This case holds an upright power board at the edge of a robot's deck, in rain and thrown soil. Datum: deck top, below the middle of the board's back; x outwards, y rearwards, z up.

- Board: 150 x 48 x 1.6, centre at z 32, M3 holes at y −70, −30, 70 and z 13, 39. Plugs go in from outside.
- Deck nuts, M3: x −15, y −72, −32, 68. The deck ends at x 5.
- Below sits a damper bracket 5 high, at x −8.5 to 27 and y −16.5 to 22.5, with screw heads 8 high at x −5.
- A hood slides on from outside. Inside faces: x 37, y ±75.8, z 58. Its rear wall is cut away below z 16.3, and its front outer corner is bevelled at 45 degrees, by 5.1 inside. Its M3 screws: y ±12, z 11.5.
- Leads drop at x 34, y −68, −60, −49, −39, −21, 21, 36, 43, 50.5, 60, 70; the widest is 7. They are plugged in first.
- More leads leave rearwards at x 15 to 31, z 9 to 15.

The board weighs about 0.1 kg. One a year.

The loads are small and the shape is awkward, so this is a PA12 powder print: it insulates, needs no mould and takes heat-set inserts.

The case is a 2 mm back wall and a 2 mm floor, open to the outside so every plug can be reached. The floor's underside is at 5.5 mm, just over the damper bracket, and steps up to 8.5 at the back to pass the screw heads. Three feet, 7 mm wide, reach inwards to the deck nuts, with ribs running up the back wall.

Six 8 mm bosses hold the board 4 mm off the wall. Two blocks at the floor's outer edge take the hood's screws.

For the leads I cut eleven notches 6.7 mm deep, open at the outer edge, so a lead with its plug on lies in sideways. They also drain the floor. The rear end has only a low wall, up to 16 mm, with a window 20 mm wide for the other leads.

The model, in CadQuery:

```python
"""Power case. Origin: on the deck, under the middle of the board's back.
DECK_Z, POWER_AT, POWER_FEET and EXITS count from the robot's own origin, from which this one lies at (55, -3, 142)."""

import cadquery as cq

GRID = 10
M3_CLEAR = 3.4
INSERT_D = 4
INSERT_L = 6
DECK_Z = 142
DECK_W = 120
EDGE_X = 50  # outer row of the deck's holes, from the robot's middle
CASE_WALL = 2
POWER_BOARD, POWER_AT, POWER_SCREW_U, POWER_SCREW_V = (150, 48), (55, -3, 174), (-70, -30, 70), (-19, 7)
THIN_WALL, COVER_PLAY = 1.5, 0.3
POWER_BACK, POWER_DEEP, POWER_FLOOR, POWER_STEP = 4, 37, 5.5, (-1.7, 8.5)  # the step clears the screws of the damper bracket
POWER_TOP = 59.5
POWER_EAVE = 35.5
POWER_CORNER = 6
POWER_FEET, POWER_FOOT_W, POWER_BOSS, POWER_COVER_U = [(EDGE_X - GRID, y) for y in (-75, -35, 65)], 7, 8, 12
EXIT_DEEP = 7
POWER_WINDOW = ((12, 32), 16)
EXITS = {"front balance": (-71, 2.4), "front pack": (-63, 3.8), "controller 1": (-52, 5.6), "controller 2": (-42, 5.6), "converter": (-24, 4.8), "link": (18, 7.6),
         "scanner": (33, 5), "hub": (40, 5.6), "computer": (47.5, 5.6), "rear pack": (57, 3.8), "rear balance": (67, 2.4)}  # y and width


def block(xs, ys, zs):
    """A box between two values on each axis."""
    size = [b - a for a, b in (xs, ys, zs)]
    return cq.Workplane("XY", origin=(xs[0], ys[0], zs[0])).box(*size, centered=False)


POWER_HOLES = [(u, POWER_AT[2] + v - DECK_Z) for u in POWER_SCREW_U for v in POWER_SCREW_V]
POWER_HALF, POWER_REAR = POWER_BOARD[0] / 2 + 0.5, -POWER_BACK - CASE_WALL
POWER_COVER_SCREWS = [(u, POWER_FLOOR + CASE_WALL + POWER_BOSS / 2) for u in (-POWER_COVER_U, POWER_COVER_U)]

edge, floor, top = POWER_DEEP - COVER_PLAY, POWER_FLOOR + CASE_WALL, POWER_TOP - THIN_WALL - COVER_PLAY
(step_x, step_z), end = POWER_STEP, POWER_HALF + COVER_PLAY + THIN_WALL
feet = [(x - POWER_AT[0], y - POWER_AT[1]) for x, y in POWER_FEET]
toe = feet[0][0] - POWER_FOOT_W
under = [(POWER_REAR, step_z), (step_x, step_z), (step_x, POWER_FLOOR), (edge, POWER_FLOOR)]

# back wall and floor
case = (
    cq.Workplane("XZ")
    .polyline(under + [(edge, floor), (-COVER_PLAY, floor), (-COVER_PLAY, step_z + THIN_WALL), (-POWER_BACK, step_z + THIN_WALL),
                       (-POWER_BACK, top), (POWER_REAR, top)])
    .close()
    .extrude(POWER_HALF, both=True)
    .edges("|Z").edges(">X").edges("<Y")
    .chamfer(POWER_CORNER - 0.7)
)

# low rear wall
rear_wall = (
    cq.Workplane("XZ", origin=(0, POWER_HALF, 0))
    .polyline(under + [(edge, POWER_WINDOW[1]), (POWER_REAR, POWER_WINDOW[1])])
    .close()
    .extrude(POWER_HALF - end)
)
case = case.union(rear_wall).cut(block(POWER_WINDOW[0], (POWER_HALF, end), (floor, POWER_WINDOW[1])))

# feet, with ribs under the floor and up the back
for _, y in feet:
    foot = (
        cq.Workplane("XZ", origin=(0, y, 0))
        .polyline([(toe, 0), (DECK_W / 2 - POWER_AT[0], 0), (edge - 10, POWER_FLOOR), (step_x, POWER_FLOOR), (step_x, step_z), (POWER_REAR, step_z),
                   (POWER_REAR, POWER_EAVE), (feet[0][0] + POWER_BOSS / 2, POWER_FLOOR), (toe, POWER_FLOOR)])
        .close()
        .extrude(POWER_FOOT_W / 2, both=True)
    )
    case = case.union(foot)
case = case.cut(cq.Workplane("XY").pushPoints(feet).circle(M3_CLEAR / 2).extrude(POWER_FLOOR))

case = case.union(cq.Workplane("YZ").pushPoints(POWER_HOLES).circle(POWER_BOSS / 2).extrude(-POWER_BOSS))
case = case.cut(cq.Workplane("YZ").pushPoints(POWER_HOLES).circle(INSERT_D / 2).extrude(-INSERT_L - 1))

for u, z in POWER_COVER_SCREWS:
    case = case.union(block((POWER_DEEP - POWER_BOSS, POWER_DEEP), (u - POWER_BOSS / 2, u + POWER_BOSS / 2), (POWER_FLOOR, z + POWER_BOSS / 2)))
case = case.cut(
    cq.Workplane("YZ", origin=(POWER_DEEP, 0, 0)).pushPoints(POWER_COVER_SCREWS).circle(INSERT_D / 2).extrude(-POWER_BOSS)
)

for y, wide in EXITS.values():
    case = case.cut(
        cq.Workplane("XY", origin=(POWER_DEEP, y - POWER_AT[1], POWER_FLOOR))
        .box(2 * EXIT_DEEP, wide, CASE_WALL, centered=(True, True, False))
        .edges("|Z")
        .fillet(1)
    )

result = case
```
